A thumb steers a toy quadcopter through this cap on top of a control stick. The stick's ABS stem ends in a 6.3 mm rounded square with a central bore, 4.25 mm across at the top and 4.17 mm at 4 mm depth, free to that depth. A lead-in 0.3 mm deep widens the bore's mouth to 4.65 mm, which makes room for a small round at the root of anything that plugs in. The cap goes on the stem before the controller's deck is fitted over the stick, so it must pass the deck's 17 mm well. It takes 30 N sideways about 1.3 mm above the stem's end, must not slip under a damp thumb, and must stay on when a child pulls at it. Two per controller make 400,000 a year.

A child's pull rules out a plain push fit. A spigot 4 mm long follows the bore's taper with 0.04 mm play a side, which leaves a film for solvent cement. ABS bonds to the ABS stem, and injection moulding forms cap and spigot together.

The cap is 11 mm across, wide enough for a thumb tip and well inside the 17 mm opening. Its skirt comes 1.1 mm down round the stem and hides the joint. The crown rises 1.2 mm, and sixteen dimples 0.55 mm deep, in rings of one, five and ten, give grip.

The spigot is cored with a hole 1.6 to 1.8 mm across, so there is no thick lump to sink the crown. Under the middle dimple 1.25 mm of plastic remains. Dimples face the cavity and the spigot faces the core, so the tool opens straight.

CAD program (build123d, mm):

```python
"""Thumb pad. Origin on the stick's pivot, 20.7 mm below the stem's end; z runs up the stem."""

import math
from build123d import *

RIB_DRAFT = 0.6
ROOT_ROUND = 0.4
ON_FLOOR = (Align.CENTER, Align.CENTER, Align.MIN)
LEVER_TOP = 11
STEM_TOP = 20.7
STEM_BORE = 4.04
PAD_D, PAD_TOP, PAD_H, PAD_CROWN, PAD_WALL = 11, 23, 3.4, 1.2, 1.2
DIMPLE_D, DIMPLE_RINGS = 0.9, [(0, 1), (2.3, 5), (4.2, 10)]


def tan(degrees):
    return math.tan(math.radians(degrees))


def outline(points, plane=Plane.XY):
    """A face through corners (u, v), or (u, v, radius) where they are rounded."""
    if sum(a[0] * b[1] - b[0] * a[1] for a, b in zip(points, points[1:] + points[:1])) < 0:
        points = points[::-1]
    with BuildSketch(plane) as face:
        Polygon(*[p[:2] for p in points], align=None)
        for u, v, radius in (p for p in points if len(p) == 3):
            fillet(face.vertices().sort_by_distance((u, v, 0))[0], radius)
    return face.sketch


def section(points, heading=0):
    """A half section (radius, height) to revolve about z, starting at a heading."""
    return outline(points, Plane.XZ.rotated((0, 0, heading)))


STEM_WAIST = LEVER_TOP - 0.3


def stem_bore(z, play=0):
    """A point of the stem's bore, which widens both ways from its waist."""
    return STEM_BORE / 2 + abs(z - STEM_WAIST) * tan(RIB_DRAFT) - play, z


PAD_BALL = ((PAD_D / 2) ** 2 + PAD_CROWN**2) / (2 * PAD_CROWN)
PAD_SKIRT_Z = PAD_TOP - PAD_H

def crown(r):
    return PAD_TOP - PAD_BALL + math.sqrt(PAD_BALL**2 - r**2)

edge = PAD_D / 2 - 0.1
with BuildPart() as pad:
    with BuildSketch(Plane.XZ) as face:
        with BuildLine():
            Polyline((0, PAD_TOP), (0, PAD_SKIRT_Z), (PAD_D / 2, PAD_SKIRT_Z), (edge, crown(edge)))
            RadiusArc((edge, crown(edge)), (0, PAD_TOP), -PAD_BALL)
        make_face()
        fillet(face.vertices().sort_by_distance((edge, crown(edge), 0))[0], 0.8)
    revolve(axis=Axis.Z)
    inner = PAD_D / 2 - PAD_WALL
    play, end = 0.04, STEM_TOP - 4
    revolve(section([(0, end), stem_bore(end, 0.3), stem_bore(end + 0.4, play), stem_bore(STEM_TOP, play), (0, STEM_TOP)]), Axis.Z)
    revolve(section([stem_bore(PAD_SKIRT_Z, play), (inner, PAD_SKIRT_Z), (inner - 0.1, STEM_TOP, ROOT_ROUND), (*stem_bore(STEM_TOP, play), ROOT_ROUND / 2)]), Axis.Z, mode=Mode.SUBTRACT)
    revolve(section([(0, end), (0.9, end), (0.8, STEM_TOP + 0.5, ROOT_ROUND), (0, STEM_TOP + 0.5)]), Axis.Z, mode=Mode.SUBTRACT)
    for radius, count in DIMPLE_RINGS:
        with Locations((0, 0, crown(radius) - 0.55)), PolarLocations(radius, count, 90):
            Cone(DIMPLE_D / 2 - 0.1, DIMPLE_D / 2 + 0.1, 1, align=ON_FLOOR, mode=Mode.SUBTRACT)

result = pad.part
```
